Seven signal leads, each 0.9 mm over its insulation, leave a motor through a slot of 7.2 x 3.2 mm with round ends, in an aluminium plate 1.5 mm thick. The grommet seals them there and keeps them off the metal edge. From the slot's centre, four leads lie 0.6 mm outward, at 0.7 and 2.1 mm to either side, and three lie 0.6 mm inward, at 0 and 1.4 mm to either side. Inside the motor, the slot's centre lies at 7.4 mm radius between round walls of 5.1 and 9.7 mm radius, and a cast resin block faces the plate at 0.5 mm; when a lead is pulled with 20 N, that block pushes on the grommet. The leads are threaded from the inside. The motor runs warm, up to about 100 °C at this plate, and starts at -20 °C. 20,000 a year.

Silicone stays soft from -20 °C to well over 100 °C, and a moulded grommet can snap into the slot without any other fastening.

The neck is 7.4 x 3.4 mm, so the slot squeezes it by 0.1 mm a side. The seven holes are 0.7 mm for leads of 0.9 mm, again 0.1 mm a side. At the given places this leaves about 0.7 mm of rubber between holes.

Lips of 8 x 4 mm overlap the slot by 0.4 mm all round and still pass between the inner walls. The outer head is 0.5 mm thick, with a 0.3 mm chamfer to help it through. The inner flange is 0.6 mm thick in a gap of 0.5 mm, so the resin block always bears on it and a pull goes straight into the plate. Each hole opens to 1.1 mm on the inside, where the lead is threaded in.

The part in CadQuery (millimetres):

```python
"""Signal grommet."""

import cadquery as cq

REAR_RIM = 1.5
LEAD_IN = 0.3
EXIT_L = 7.2
EXIT_W = 3.2
GROMMET_LIP = 0.4
GROMMET_SQUEEZE = 0.1  # a side, in the exit and on each lead
GROMMET_HEAD = 0.5
GROMMET_FLANGE = 0.6
GROMMET_MOUTH = 0.2  # lead-in of each hole
SIGNAL_LEAD_D = 0.9  # AWG 28 in PTFE, etched to take resin
SIGNAL_LEADS = {"NTC1": ("black", 0.6, -2.1), "NTC2": ("white", 0.6, -0.7), "H2": ("red", 0.6, 0.7), "H1": ("orange", 0.6, 2.1),
                "H3": ("brown", -0.6, -1.4), "VDD": ("green", -0.6, 0), "GND": ("yellow", -0.6, 1.4)}


def grommet_hole(lead_d):
    """The room for one lead, with a mouth on the inside, from which it is threaded."""
    radius, end = lead_d / 2 - GROMMET_SQUEEZE, REAR_RIM + GROMMET_HEAD
    return (
        cq.Workplane("XZ")
        .polyline([(0, -GROMMET_FLANGE), (radius + GROMMET_MOUTH, -GROMMET_FLANGE), (radius, 2 * GROMMET_MOUTH - GROMMET_FLANGE),
                   (radius, end), (0, end)])
        .close()
        .revolve(360, (0, 0, 0), (0, 1, 0))
    )


leads = SIGNAL_LEADS
lead_d = SIGNAL_LEAD_D

lip_l, lip_w = EXIT_L + 2 * GROMMET_LIP, EXIT_W + 2 * GROMMET_LIP
flange = cq.Workplane("XY").slot2D(lip_l, lip_w, 90).extrude(-GROMMET_FLANGE)
neck = (
    cq.Workplane("XY")
    .slot2D(EXIT_L + 2 * GROMMET_SQUEEZE, EXIT_W + 2 * GROMMET_SQUEEZE, 90)
    .extrude(REAR_RIM)
)
head = (
    cq.Workplane("XY")
    .workplane(offset=REAR_RIM)
    .slot2D(lip_l, lip_w, 90)
    .extrude(GROMMET_HEAD)
    .faces(">Z")
    .edges()
    .chamfer(LEAD_IN)
)
part = flange.union(neck).union(head)

hole = grommet_hole(lead_d)
for _, outward, across in leads.values():
    part = part.cut(hole.translate((outward, across, 0)))

result = part
```
